- Carries or holds down three plastic tubes across a vibrating deck.
- It spans between two side links whose inner faces are 100 mm apart. Each link is 3 mm thick and passes an M3 × 8 screw into the rod's end.
- Six collars, bore 8.0 mm, slide along it by hand and are locked by M2.5 set screws.
- Worst load: 15 N across it, shaken at 50 Hz.
- Hands and tubes touch it daily, and it is wiped with alcohol. No plating that could flake onto parts.
- 1,000 a year.

The collars' 8.0 mm bore decides the diameter: bright bar of 5/16 inch, 7.94 mm, slides in it with 0.06 mm to spare and needs no turning along its length.

In 303 stainless it machines freely and needs no coating. The rod is cut to 100 mm, the distance between the links, so they clamp squarely on its ends. Each end has an M3 thread 6 mm deep; the screw uses 5 mm of it after passing the link.

Strength is no issue. Fifteen newtons at mid-span gives 375 N·mm, or about 8 MPa. A thinner rod would carry that too, but it would be loose in the collars.

A 0.3 mm chamfer at each end lets the collars slip on without scraping.

CAD program (OpenSCAD, mm):

```openscad
// Rod.

$fn = 96;

TAP_DRILL = [[2, 1.6], [2.5, 2.05], [3, 2.5], [4, 3.3], [5, 4.2], [6, 5]];
RUN_OUT = 2;  // drilled hole beyond a blind thread
EDGE = 0.3;  // chamfer on edges that parts and hands meet
DECK_W = 100;
ROD_D = 7.94;  // 5/16 inch bright bar
ROD_TAP = 6;
eps = 0.01;

// A blind thread from z = 0 downward, with its tap drill's hole.
module tapped(d, depth) {
    core = lookup(d, TAP_DRILL) / 2;
    end = depth + RUN_OUT;
    rotate_extrude()
        polygon([
            [0, eps], [0, -end - 0.6 * core], [core, -end],
            [core, -depth], [d / 2, -depth], [d / 2, eps]
        ]);
}

module rod() {
    r = ROD_D / 2;
    h = DECK_W / 2;
    difference() {
        rotate_extrude()
            polygon([
                [0, -h], [r - EDGE, -h], [r, -h + EDGE],
                [r, h - EDGE], [r - EDGE, h], [0, h]
            ]);
        for (end = [0, 1])
            mirror([0, 0, end])
                translate([0, 0, h])
                    tapped(3, ROD_TAP);
    }
}

rod();
```
